Suction reaches a dispensing needle through a sliding tube, which gives way upward when the needle touches a part. Design that tube, 20 a year.

Datum: midway between its two guide bushes, z up. The bushes have 6.00 mm bores, which reach from 14.5 to 17 mm above and below. Inside, their inner ends are at z ±9, and a 7.8 mm pocket leads from each end to the bore; the upper pocket takes in the whole spring at full rise. A spring of 6.5 mm inside diameter surrounds the tube, stands on the upper bush and pushes the tube down, with 3.9 N at most. The tube must come to rest on the lower bush's inner end and be able to rise at least 17 mm.

The needle has a standard Luer slip socket, is pushed on and twisted off by hand, and sits 1.5 mm below the shoulder. It must not touch the lower bush at full rise. The needle's bore is 0.84 mm. An air hose of 4 x 2.5 mm goes on top.

Thick stainless tube, 304, is turned and its shank ground to 5.97 mm, which leaves 0.03 mm in the bushes. The 1.5 mm bore is well above the needle's 0.84, so it doesn't throttle the suction.

A groove, 0.75 wide and 4 mm at the root, takes a 0.7 mm E-clip. The clip rests on the lower bush, carries the spring, and meets the upper bush after 18 - 0.7 = 17.3 mm. Under the groove 1.25 mm of wall remains.

The shoulder is at z -34. At full rise it reaches -16.7, so the shank is still in the lower bush, and the needle's socket stops 1.2 mm short of it.

Below the shoulder is the Luer cone: 8 mm long, 4 mm at the tip, 6% taper. On top, a 6 mm barb with a 3.2 mm ridge grips the 2.5 mm hose.

The part in OpenSCAD (millimetres):

```openscad
// Spindle.

$fn = 96;

LEAD_IN = 0.3;
HOLDER_H = 28;
BUSH_BORE = 6;
SPINDLE_PLAY = 0.03;
SPINDLE_D = BUSH_BORE - SPINDLE_PLAY;
SPINDLE_BORE = 1.5;
SPINDLE_LOW = -34;
SPINDLE_TOP = 47;
LUER_D = 4;
LUER_L = 8;
LUER_TAPER = 0.06;
// for 4 x 2.5 tube
BARB_NECK = 2.7;
BARB_D = 3.2;
BARB_TIP = 2.4;
BARB_L = 6;
BARB_RIDGE = 0.5;
BUSH_L = 5;
BUSH_END = HOLDER_H / 2 - BUSH_L;
E_CLIP_GROOVE = 4;
E_CLIP_T = 0.7;
E_CLIP_PLAY = 0.05;
E_CLIP_TOP = E_CLIP_T - BUSH_END;

r = SPINDLE_D / 2;
bore = SPINDLE_BORE / 2;
tip = SPINDLE_LOW - LUER_L;
ridge = SPINDLE_TOP + BARB_L / 2;

luer = [
    [bore, tip],
    [LUER_D / 2, tip],
    [(LUER_D + LUER_TAPER * LUER_L) / 2, SPINDLE_LOW],
    [r - LEAD_IN, SPINDLE_LOW],
    [r, SPINDLE_LOW + LEAD_IN]
];
barb = [
    [r, SPINDLE_TOP - LEAD_IN],
    [r - LEAD_IN, SPINDLE_TOP],
    [BARB_NECK / 2, SPINDLE_TOP],
    [BARB_NECK / 2, ridge],
    [BARB_D / 2, ridge],
    [BARB_D / 2, ridge + BARB_RIDGE],
    [BARB_TIP / 2, SPINDLE_TOP + BARB_L],
    [bore, SPINDLE_TOP + BARB_L]
];
flank = E_CLIP_TOP - E_CLIP_T - E_CLIP_PLAY;
root = E_CLIP_GROOVE / 2;
groove = [
    [r, flank],
    [root, flank],
    [root, E_CLIP_TOP],
    [r, E_CLIP_TOP]
];

module spindle() {
    rotate_extrude()
        polygon(concat(luer, groove, barb));
}

spindle();
```
